Design the wall that closes one half of a ukulele's soundbox, from the centre of the tail to the centre of the neck end. From the tail its outer face follows tangent arcs of R250 for 12 degrees, R71 for 102, R195 for 15, R42 for 67 the other way, R120 for 14, R45 for 50 and R63 for 54, then a 23.3 mm flat to the centre line. The top's outer face is the datum; the back's lies 72 mm below it at the tail and rises 3 degrees toward the neck. Edge bindings fill the 4 mm next to each face. Linings and end blocks are fitted to the inside. Two 8 mm dowels cross the neck end on the centre line, 15 and 38 mm below the datum. 2,000 a year, light enough to hold for hours.

Bending decides the thickness. The tightest place is the waist, R42 on the outside. Acacia 2 mm thick strains 1 / 43 = 2.3 % there; 3 mm would strain 3.4 %.

The strip is cut flat and bent hot over a form, which suits an outline of tangent arcs and one short flat. Its edges stop 4 mm short of the faces of top and back, where the bindings sit. That leaves it 64 mm high at the tail and 49 mm at the neck.

At the neck end, two half-round notches of 9 mm diameter let the dowels pass with 0.5 mm to spare all round. The dowels therefore locate in the block behind and never bear on the thin wall.

The model, in CadQuery:

```python
"""Treble side."""

import math
import cadquery as cq

OUTLINE = [(250, 12), (71, 102), (195, 15), (42, -67), (120, 14), (45, 50), (63, 54)]
TAIL_DEPTH, TAPER = 72, 3
SIDE_T = 2
BINDING_H = 4
DOWEL_Z = (-15, -38)
DOWEL_NOTCH_D = 9


def sin(a):
    return math.sin(math.radians(a))


def cos(a):
    return math.cos(math.radians(a))


def rim(inset):
    """The treble half of the outline, so far inside it: the middle and end of each arc, round from the tail."""
    x, y, way = 0, inset, 0
    arcs = []
    for radius, turn in OUTLINE:
        r = math.copysign(radius, turn) - inset  # negative where the outline bends outwards
        cx, cy = x - r * sin(way), y + r * cos(way)
        mid, end = [(cx + r * sin(a), cy - r * cos(a)) for a in (way + turn / 2, way + turn)]
        arcs.append((mid, end))
        (x, y), way = end, way + turn
    return arcs


BODY_L = rim(0)[-1][1][1]
# the back's outer face; its Z points into the body
BACK = cq.Plane(origin=(0, 0, -TAIL_DEPTH), xDir=(1, 0, 0), normal=(0, -sin(TAPER), cos(TAPER)))


def half_body(inset):
    """The solid inside the rim, from under the top binding to below the back."""
    arcs = rim(inset)
    profile = cq.Workplane("XY", origin=(0, 0, -BINDING_H)).moveTo(0, inset)
    for mid, end in arcs:
        profile = profile.threePointArc(mid, end)
    return profile.lineTo(0, arcs[-1][1][1]).close().extrude(-TAIL_DEPTH)


def handed(part, hand):
    return part if hand > 0 else part.mirror("YZ")


hand = 1

below_back = cq.Workplane(BACK).workplane(offset=BINDING_H).rect(1000, 1000).extrude(-100)
notches = (
    cq.Workplane("XZ", origin=(0, BODY_L, 0))
    .pushPoints([(0, z) for z in DOWEL_Z])
    .circle(DOWEL_NOTCH_D / 2)
    .extrude(SIDE_T)
)
side = half_body(0).cut(half_body(SIDE_T)).cut(below_back).cut(notches)

result = handed(side, hand)
```
